A flat lidar looks forward through a small window in the roof hub of a pilotless aircraft. It needs a bracket.

- The lidar measures 90 wide, 56 deep and 28 mm high, weighs 320 g, and has two M4 threads in its base, 70 mm apart.
- Its base must lie 67 mm above a level hub plate for the eye to meet the window.
- The lidar's middle is 62 mm ahead of the line on which the plate can be tapped.
- The lidar is fitted to the bracket first; the pair then goes onto the plate from above.
- It must hold at 12 g forward.
- 100 a year.

A Z of 2 mm aluminium sheet with two folds does it: the foot points aft, the web stands up, and the shelf points forward. A C shape would put the foot under the shelf and hide its screws once the lidar is on. With the Z, a driver reaches the two M4 foot screws from above, behind the lidar.

At 12 g the lidar pulls forward with 0.32 × 12 × 9.81 = 38 N, its middle 81 mm above the plate. That makes 3.1 N m at the lower fold. With a width of 90 mm, the same as the lidar's, the sheet sees about 51 MPa, roughly a quarter of its yield.

Laser cutting and two bends need no tooling of their own, which suits 100 a year.

The part in build123d (millimetres):

```python
"""Lidar bracket, drawn where it stands in the aircraft: forward is -y, the hub plate's top is at z = 2036, and the line of its tapped holes at y = -400."""

import math
from build123d import *

HUB_PLATE_T = 4
LIDAR_Y = -462
LIDAR_Z = 2103
LIDAR_FOOT_Y = -400
LIDAR_BRACKET_T = 2
FRAME = (40, 80)
HEADER_Z = 1992
HUB_Z = HEADER_Z + FRAME[1] / 2
UNITS = {"Display": (300, 190, 16, 60), "Converter": (180, 110, 45, 160), "Backup battery": (150, 70, 65, 120),
         "Contactor": (58, 58, 72, 40), "Pack fuse": (120, 44, 50, 100), "Battery monitor": (130, 70, 24, 110), "Lidar": (90, 56, 28, 70),
         "Aerial": (70, 70, 16, 40), "Signal splitter": (90, 44, 24, 70), "Charge contactor": (44, 44, 58, 30), "Precharge relay": (76, 34, 40, 60),
         "Auxiliary breaker": (76, 34, 40, 60), "Service disconnect": (80, 36, 44, 60), "Charge controller": (130, 70, 30, 110), "Rail fuse": (60, 26, 30, 40)}
CLEAR = {3: 3.4, 4: 4.5, 5: 5.5, 6: 6.6, 8: 9, 10: 10.2, 12: 12.2}


def outline(corners, inset=0):
    """A sketch of straight sides and round corners (u, v, radius), drawn in by inset."""
    points = [Vector(u, v) for u, v, _ in corners]
    turn = math.copysign(1, sum(a.cross(b).Z for a, b in zip(points, points[1:] + points[:1])))
    with BuildSketch(mode=Mode.PRIVATE) as sketch:
        with BuildLine():
            arcs = []
            for k, p in enumerate(points):
                a, b = (p - points[k - 1]).normalized(), (points[(k + 1) % len(points)] - p).normalized()
                bend = math.atan2(a.cross(b).Z, a.dot(b))
                p += Vector(-a.Y - b.Y, a.X + b.X) * (turn * inset / (1 + a.dot(b)))
                r = corners[k][2] and max(corners[k][2] - inset * turn * math.copysign(1, bend), min(corners[k][2], 20))
                reach = r * math.tan(abs(bend) / 2)
                arcs.append((p - a * reach, p + b * reach))
                if r:
                    TangentArc(*arcs[-1], tangent=a)
            for before, after in zip(arcs, arcs[1:] + arcs[:1]):
                Line(before[1], after[0])
        make_face()
    return sketch.sketch


def band(points, t, r):
    """The section of a folded sheet along its middle line, with the inner radius r at each fold."""
    points, sides = [Vector(*p) for p in points], ([], [])
    for k, p in enumerate(points):
        a = (p - points[k - 1] if k else points[1] - p).normalized()
        b = (points[k + 1] - p).normalized() if k + 1 < len(points) else a
        for side, s in zip(sides, (1, -1)):
            q, turn = p + Vector(-a.Y - b.Y, a.X + b.X) * (s * t / 2 / (1 + a.dot(b))), s * round(a.cross(b).Z, 6)
            side.append((q.X, q.Y, turn and (r if turn > 0 else r + t)))
    return outline(sides[0] + sides[1][::-1])


def drill(places, d, depth, lead=1):
    """Plain holes down the -z of each place."""
    add([at * Solid.make_cylinder(d / 2, depth + lead, Plane.XY.offset(-depth)) for at in places], mode=Mode.SUBTRACT)


def within(parents, *children):
    return [parent * child for parent in parents for child in children]


def pair(x, y=0, z=0):
    return [Pos(x, y, z), Pos(-x, y, z)]


FLIP = Rot(180, 0, 0)


def unit_screws(name, places, sheet):
    """The two screws that hold a bought box from the far side of its sheet."""
    return within(places, *(at * FLIP for at in pair(UNITS[name][3] / 2, 0, -sheet)))


LIDAR = [Pos(0, LIDAR_Y, LIDAR_Z)]
LIDAR_FOOT_SCREWS = pair(UNITS["Lidar"][3] / 2, LIDAR_FOOT_Y, HUB_Z + HUB_PLATE_T + LIDAR_BRACKET_T)

(width, depth, *_), t = UNITS["Lidar"], LIDAR_BRACKET_T
foot, shelf, web = HUB_Z + HUB_PLATE_T + t / 2, LIDAR_Z - t / 2, LIDAR_Y + depth / 2 + 3 * t
with BuildPart() as bracket:
    extrude(Plane.YZ * band([(LIDAR_FOOT_Y + 12, foot), (web, foot), (web, shelf), (LIDAR_Y - depth / 2, shelf)], t, t), width / 2, both=True)
    drill(LIDAR_FOOT_SCREWS + unit_screws("Lidar", LIDAR, t), CLEAR[4], t + 1)

result = bracket.part
```
